- This part closes the two sides and the top of a connector box at the foot of a robot arm.
- Datum: the box's front face (x) and underside (z).
- It joins a tray whose floor and front wall are 2 mm steel, 125 mm wide, with a 2 mm inside radius between them. The front wall is 136 mm high.
- At x = 112 it meets a steel frame, 125 x 136 mm, with 4 mm radii at its upper corners.
- The far side wall carries an M40 cable gland at x = 58, z = 38. Its hexagon is 50 mm across flats.
- Above the gland, a gasketed hatch of 96 x 62 mm is centred at x = 56, z = 99, with M4 screws on 84 x 50 mm. A battery 14.5 mm thick and 50 mm long passes through, and the sockets behind must be within a hand's reach.
- IP65, with weld spatter and wash-down.
- 400 a year.

Three sides in one piece leave seams only where the hood meets tray and frame, and those are welded shut for IP65. A channel with two bends does this. I laser-cut it from 2 mm DC01, the tray's thickness, which bends and welds easily. The outer bend radius is 4 mm, so the profile follows the frame's corners.

The channel starts behind the front wall and stands on the tray's floor, so it is 110 mm long. Its two lower front corners are cut off by 3 mm, because the tray's inside bend would otherwise hold it up.

The gland gets a 40.3 mm hole. The hatch opening is 72 x 40 mm with 6 mm corners. It passes the battery and leaves 11 to 12 mm of land for the gasket.

An M4 thread cut in 2 mm sheet would have fewer than three turns. The four hatch screws therefore get 5.4 mm holes for clinch nuts. At 400 a year, laser and press brake do the rest, with one special tool. The sides are 132 mm deep inside and only 121 mm apart, so at the second bend the first side's edge swings 8 mm past the bend line, 179 mm above the punch's tip. An ordinary punch would be in its way: this bend needs a gooseneck punch at least 200 mm tall, hollowed out to let that edge pass.

The model, in FreeCAD:

```python
"""Box hood."""

import FreeCAD as App
import Part
from FreeCAD import Vector

BOX_L = 112
BOX_W = 125
BOX_H = 136
SHEET = 2
GLAND_D, GLAND_AT = 40, (58, 38)  # holds the conduit, and seals and grips each cable in it
HATCH_AT = (56, 99)
HATCH_OPENING = (72, 40, 6)
HATCH_SCREWS = (84, 50)
CLINCH_NUT = {4: (7.9, 2, 5.4, 0.9), 5: (8.7, 2, 6.4, 0.9)}


def corners(a, b, x=0, y=0):
    return [(x + i * a / 2, y + j * b / 2) for i, j in ((-1, -1), (1, -1), (1, 1), (-1, 1))]


def top_edges(box):
    """The two upper edges of a box that run along x."""
    top = box.BoundBox.ZMax
    middle = box.BoundBox.Center.x
    return [
        e for e in box.Edges
        if abs(e.CenterOfMass.z - top) < 0.01 and abs(e.CenterOfMass.x - middle) < 0.01
    ]


def drilled(x, z, d):
    """A hole through the far wall."""
    return Part.makeCylinder(d / 2, t + 2, Vector(x, half - t - 1, z), Vector(0, 1, 0))


HOOD_NOTCH = 3

t, half = SHEET, BOX_W / 2
outside = Part.makeBox(BOX_L - t, BOX_W, BOX_H - t, Vector(t, -half, t))
outside = outside.makeFillet(2 * t, top_edges(outside))
inside = Part.makeBox(BOX_L - t + 2, BOX_W - 2 * t, BOX_H - t, Vector(t - 1, t - half, 0))
inside = inside.makeFillet(t, top_edges(inside))
hood = outside.cut(inside)

# notches at the foot of both walls
feet = [e for e in hood.Edges if abs(e.CenterOfMass.x - t) < 0.01 and abs(e.CenterOfMass.z - t) < 0.01]
hood = hood.makeChamfer(HOOD_NOTCH, feet)

# hatch opening
a, b, radius = HATCH_OPENING
hatch = Part.makeBox(a, t + 2, b, Vector(HATCH_AT[0] - a / 2, half - t - 1, HATCH_AT[1] - b / 2))
hatch = hatch.makeFillet(radius, [e for e in hatch.Edges if abs(e.CenterOfMass.y - (half - t / 2)) < 0.01])

gland = drilled(*GLAND_AT, GLAND_D + 0.3)
hatch_nuts = [drilled(x, z, CLINCH_NUT[4][2]) for x, z in corners(*HATCH_SCREWS, *HATCH_AT)]
for tool in [hatch, gland] + hatch_nuts:
    hood = hood.cut(tool)

result = hood
Part.show(result)
```
